On a 1:87 bulldozer model that is pushed by hand, this raised wheel is turned by the track belt and shows its outer face. Take the belt's centre plane as datum: a knurled 2 mm axle comes from the inboard side and ends 2.5 mm beyond that plane, while the chassis boss round it ends 2.7 mm short of it. The belt's cross bushes are 0.7 mm thick and 3 mm long, lie 6.6 mm from the axle's centre and about 28° apart; its two link rows leave 2.5 mm between them and reach in to a radius of 5.4 mm. The belt is soft and stretched on; the inner face of its shoes lies at a radius of 6.6 mm too. The wheel must turn with the axle, which ties it to its twin, against less than 5 N·mm. We need 40,000 a year, yellow.

With under 5 N·mm to carry, plastic is enough. Yellow ABS, injection moulded along the axis, needs no paint.

Bushes 28° apart suit 25 teeth, since two pitches are 28.8°; every second gap takes a bush. The teeth are 2 mm wide, so they run between the link rows with 0.25 mm a side. Their tips reach a radius of 6.75 mm, 0.15 mm past the shoes' inner face, so the stretched belt rides on them. The rim beside them stays at 5 mm or less, clear of the links.

The axle presses into a blind hole of 1.97 mm, 5 mm deep, so the outer face stays closed. A hub about 4 mm across surrounds it. Between hub and rim the wheel is cored from the inboard side with 1° of draft, which avoids a thick lump that would sink. The hub ends 0.2 mm from the chassis boss.

The outer face carries a ring of 28 bolt heads and a square centre cap, all formed along the pull.

The part in FreeCAD (millimetres):

```python
"""Sprocket."""

import FreeCAD as App
import Part
from FreeCAD import Vector
from math import cos, radians, sin, tan

DRAFT = 1
TRACK_Y = 16.5
IDLER_R = 5.4
LINK_H = 1.2
TEETH = 25
AXLE_D, AXLE_L = 2, 38  # knurled at both ends


def swung(point, angle, about=(0, 0)):
    """A point turned about another, anticlockwise for a positive angle."""
    x, z, a = point[0] - about[0], point[1] - about[1], radians(angle)
    return about[0] + x * cos(a) - z * sin(a), about[1] + x * sin(a) + z * cos(a)


def turned(profile):
    """Revolves an outline in (x, z) about Z."""
    points = [Vector(x, 0, z) for x, z in profile]
    outline = Part.makePolygon(points + points[:1])
    return Part.Face(outline).revolve(Vector(0, 0, 0), Vector(0, 0, 1), 360)


def ring(radius, start, count, d, h, z):
    """Upright cylinders, evenly spaced on a circle about Z."""
    return [
        Part.makeCylinder(d / 2, h, Vector(*swung((radius, 0), start + 360 * k / count), z))
        for k in range(count)
    ]


tip, face = IDLER_R + LINK_H + 0.15, 4.6
tooth = [(tip - 1.1, -0.55), (tip, -0.2), (tip, 0.2), (tip - 1.1, 0.55)]

# every second gap between its teeth takes a bush of the belt
points = [Vector(*swung(p, 360 * k / TEETH), -1) for k in range(TEETH) for p in tooth]
sprocket = Part.Face(Part.makePolygon(points + points[:1])).extrude(Vector(0, 0, 2))
sprocket = sprocket.fuse(
    turned([(0, -2.5), (4.5, -2.5), (4.6, -1), (5, 1), (4.9, 1.6), (4.6, 1.6), (4.5, face - 0.5), (3.6, face - 0.5), (3.6, face), (0, face)])
)

# ring of bolts
sprocket = sprocket.multiFuse(ring(4.05, 0, 28, 0.55, 0.4, face - 0.6))

cap = Part.makeBox(3.4, 3.4, 0.25, Vector(-3.4 / 2, -3.4 / 2, face))
cap = cap.multiFuse(ring(2.3, 45, 4, 1.5, 0.25, face))
cap = cap.multiFuse(ring(2.3, 45, 4, 0.7, 0.45, face))
sprocket = sprocket.fuse(cap.removeSplitter())

sprocket = sprocket.cut(
    Part.makeCone(0.65 - 0.35 * tan(radians(25)), 0.65, 0.35, Vector(0, 0, face - 0.1))
)

# cored
lean, top = tan(radians(DRAFT)), face - 1.4
sprocket = sprocket.cut(
    turned([
        (2.1 - (face - 1.3 + 2.5) * lean, -2.5),
        (3.3, -2.5),
        (3.3 - (top + 2.5) * lean, top),
        (2.1 - 0.1 * lean, top),
    ])
)
sprocket = sprocket.cut(
    Part.makeCylinder((AXLE_D - 0.03) / 2, AXLE_L / 2 - TRACK_Y + 2.5, Vector(0, 0, -2.5))
)

result = sprocket.removeSplitter()
Part.show(result)
```
